The canopy of a small quadcopter tips open about its nose. This part carries the two pivots.

It stands on a 2 mm deck whose front edge is at y = -37.4 mm (y rearward, x across from the centre). M2 x 6 screws come up through the deck at (±5, -34.6). The pivot axis is parallel to x at y = -41.5, 2.3 above the deck. The pivots are shoulder screws with a shoulder 3 mm across and 2 long and an M2 thread 3.5 long. The canopy's ears are 1.5 thick, with their inner faces at x = ±12.05.

A camera 14 wide tilts above, about y = -43.5, 12.5 over the deck. Its back is 6.3 behind that axis, and its lower rear corner sweeps a 10.6 radius. It should stop here when level.

Canopy and camera weigh 16 g and see 8.5 g in flight, plus knocks on the nose. Make 1,000 a year.

Small M2 threads that are tightened and knocked need metal, so this is a U milled from 6061-T6 bar, tapped and anodised.

The pivot lies 2.3 mm above the deck. Making the part 4.6 mm thick puts the thread at mid-height, with 1.3 mm of metal above and below.

Each lug is 3.5 mm thick, the full length of the screw's thread. Its outer face is at x = 11.8. The 2 mm shoulder seats there and leaves the 1.5 mm ear 0.5 mm of total play, so the screw can be tight while the canopy turns.

The lugs stand 16.6 mm apart, which lets the camera's corner dip between them with 1.3 mm on each side. The crossbar is 5.2 mm wide, and its front face at y = -37.2 is exactly where the level camera's back arrives. Two tapped holes in the bar take the deck screws, which enter 4 mm.

The model, in CadQuery:

```python
"""Hinge support."""

import cadquery as cq

M2 = 2
ARM_T = 3
PLATE_T = 2
DECK = ARM_T + PLATE_T
PIVOT_Y = -41.5
PIVOT_Z = 7.3
LUG_IN, LUG_OUT, LUG_REACH = 8.3, 11.8, 2.8
LUG_END = PIVOT_Y - LUG_REACH
SUPPORT_T = 2 * (PIVOT_Z - DECK)
SUPPORT_BAR = (-37.2, -32)
SUPPORT_SCREW_X = 5
SUPPORT_SCREW_Y = sum(SUPPORT_BAR) / 2
ROOT_R, TIP_R, BAR_R = 1.7, 0.5, 1.5
X_SIDES = (-1, 1)


def pair(x, y):
    return [(a * x, y) for a in X_SIDES]


SUPPORT_SCREWS = pair(SUPPORT_SCREW_X, SUPPORT_SCREW_Y)

# half of the bar with one lug, mirrored to the other side
body = (
    cq.Workplane("XY")
    .moveTo(0, SUPPORT_BAR[1])
    .lineTo(LUG_OUT - BAR_R, SUPPORT_BAR[1])
    .tangentArcPoint((LUG_OUT, SUPPORT_BAR[1] - BAR_R), relative=False)
    .lineTo(LUG_OUT, LUG_END + TIP_R)
    .tangentArcPoint((LUG_OUT - TIP_R, LUG_END), relative=False)
    .lineTo(LUG_IN + TIP_R, LUG_END)
    .tangentArcPoint((LUG_IN, LUG_END + TIP_R), relative=False)
    .lineTo(LUG_IN, SUPPORT_BAR[0] - ROOT_R)
    .tangentArcPoint((LUG_IN - ROOT_R, SUPPORT_BAR[0]), relative=False)
    .lineTo(0, SUPPORT_BAR[0])
    .close()
    .extrude(SUPPORT_T)
    .mirror("YZ", union=True)
)

screws = (
    cq.Workplane("XY")
    .pushPoints(SUPPORT_SCREWS)
    .circle(M2 / 2)
    .extrude(SUPPORT_T)
)

# pivot threads, in line
pivot = (
    cq.Workplane("YZ")
    .center(PIVOT_Y, SUPPORT_T / 2)
    .circle(M2 / 2)
    .extrude(LUG_OUT, both=True)
)

result = body.cut(screws).cut(pivot)
```
